In a walking robot's ankle, a block pinned to a fore-aft axle rocks the foot from side to side. Behind the block stands a bracket with the axle's rear bearing. Something must keep the block from sliding back toward that bracket.

- Datum: the block's rear face, at 0. The bracket's front face is at 29.5 mm.
- The axle between them is 7.94 mm in diameter.
- The bearing in the bracket is a bronze bush, 10 mm outside, flush with the bracket's front face.
- Axial load: up to 60 N, the robot's weight, in a stumble.
- The ankle rocks 35° either way, and must stay free.
- Required: 4 a year.

A plain tube on the axle does this without another groove or pin in a shaft that carries torque. It is 29.4 mm long, which leaves 0.1 mm of end play in the 29.5 mm gap, so the ankle rocks freely but hardly shifts.

The bore is 8.2 mm. It only has to pass over the 7.94 mm axle, so it is drilled and not reamed. The outside is 11 mm, a little more than the bronze bush, so the end face reaches past the bush's outer edge.

The wall is 1.4 mm. Inside the chamfers, sleeve and bush meet on about 9 mm². Sixty newtons there make 6.5 MPa, so aluminium 6061-T6 is ample and light. The sleeve is turned, drilled, parted off and faced to length, with 0.3 mm chamfers at both ends.

CAD program (CadQuery, mm):

```python
"""Roll sleeve."""

import cadquery as cq

LEAD = 0.3
STOUT_AXLE = 8
CROSS = 13
BRACKET_T = 5
BRACKET_Y = (-47, 41)  # from the block's middle: rear faces of a bracket ahead of it and of the one behind it

ROLL_SLEEVE = (11, BRACKET_Y[1] - BRACKET_T - CROSS / 2 - 0.1)
SLEEVE_PLAY = 0.2
bore = STOUT_AXLE + SLEEVE_PLAY

diameter, length = ROLL_SLEEVE

result = (
    cq.Workplane("XY")
    .circle(diameter / 2)
    .circle(bore / 2)
    .extrude(length)
    .faces("|Z")
    .edges()
    .chamfer(LEAD)
)
```
